- Task: carry half of a drone's packs and payload to the frame's two ends.
- Datum: the aircraft's middle, halfway between two plates that are 35 mm apart; x toward the tail.
- M3 screws through both plates at x = ±197, ±100, -59 and 13. The ends at ±197 are the supports.
- Payload hangs from below at -59 and 13: 62 N at each in a full-thrust climb. The packs add 17 N at each of the four inner places.
- Two battery straps, 20 mm wide and 1.5 mm thick, cross directly under the upper plate at x = ±42.
- Motor leads of 4.2 mm and signal leads must pass through from side to side.
- 300 a year; mass counts.

A long span, little mass and leads that pass through call for a truss. It is milled from 7075 flat bar, 402 mm long and 6 mm thick, with 8 mm posts at the six screw places.

Between posts the upper chord lies 2 mm below the plate, so the 1.5 mm straps slip over it. Both chords are 2 mm high and 31 mm apart. The largest moment, about 14.5 N m at x = 13, puts 470 N in each: 39 MPa.

Struts 2 mm thick fill the bays, in pairs where a bay is longer than 35 mm and singly in the short one. The end strut takes 193 N. As a pinned column 53 mm long it would buckle near 1 kN.

Corners of R2.7 let a small cutter form the three-cornered windows, which also pass the leads.

The part in CadQuery (millimetres):

```python
"""Inner rail. A truss from end rail to end rail, flat in xy with y up. Its top chord lies low, so that the packs' straps pass over it.."""

from math import atan2, degrees, hypot
import cadquery as cq

PITCH = {2.5: 0.45, 3: 0.5, 4: 0.7, 5: 0.8}
TAP_DEPTH, PILOT_DEPTH = 9, 11  # blind M3 holes
GAP = 35
RAIL_POST = 8
GIMBAL_X = -23
INNER_T = 6
INNER_CHORD = 2
STRAP_WAY = 2
STRUT = 2
STRUT_R = 2.7
HANGER_X, TRAY_X, INNER_END = (GIMBAL_X - 36, GIMBAL_X + 36), 100, 197
INNER_POSTS = (-INNER_END, -TRAY_X, *HANGER_X, TRAY_X, INNER_END)


def tapped(part, plane, places, d=3, depth=TAP_DEPTH, pilot=PILOT_DEPTH):
    """The part with blind tapped holes below these places on the plane, with the pilot drill's run-out."""
    return (
        part.copyWorkplane(cq.Workplane(plane))
        .pushPoints(places).hole(d, depth)
        .pushPoints(places).hole(d - PITCH[d], pilot)
    )


def strutted(*joints):
    """The three-cornered windows of a truss's bay, whose struts run from joint to joint."""
    xs, ys = zip(*joints)
    bay = (
        cq.Workplane("XY", origin=(min(xs), min(ys), 0))
        .rect(max(xs) - min(xs), max(ys) - min(ys), centered=False)
        .extrude(-INNER_T)
    )
    for (x0, y0), (x1, y1) in zip(joints, joints[1:]):
        strut = (
            cq.Workplane("XY", origin=((x0 + x1) / 2, (y0 + y1) / 2, 0))
            .transformed(rotate=(0, 0, degrees(atan2(y1 - y0, x1 - x0))))
            .rect(hypot(x1 - x0, y1 - y0) + 4 * STRUT, STRUT)
            .extrude(-INNER_T)
        )
        bay = bay.cut(strut)
    return bay.edges("|Z").fillet(STRUT_R)


low, high = INNER_CHORD - GAP / 2, GAP / 2 - STRAP_WAY - INNER_CHORD
bays = [(a + RAIL_POST / 2, b - RAIL_POST / 2) for a, b in zip(INNER_POSTS, INNER_POSTS[1:])]
trusses = [strutted((a, low), ((a + b) / 2, high), (b, low)) if b - a > GAP else strutted((a, high), (b, low)) for a, b in bays]

web = cq.Workplane("XY").rect(2 * INNER_END + RAIL_POST, GAP).extrude(-INNER_T)
for (a, b), windows in zip(bays, trusses):
    strap_way = (
        cq.Workplane("XY", origin=(a, GAP / 2 - STRAP_WAY, 0))
        .rect(b - a, 3 * STRUT_R, centered=False)
        .extrude(-INNER_T)
        .edges("|Z").fillet(STRUT_R)
    )
    web = web.cut(windows).cut(strap_way)

for side in (-1, 1):
    edge = cq.Plane(origin=(0, side * GAP / 2, -INNER_T / 2), xDir=(1, 0, 0), normal=(0, side, 0))
    web = tapped(web, edge, [(x, 0) for x in INNER_POSTS])

result = web
```
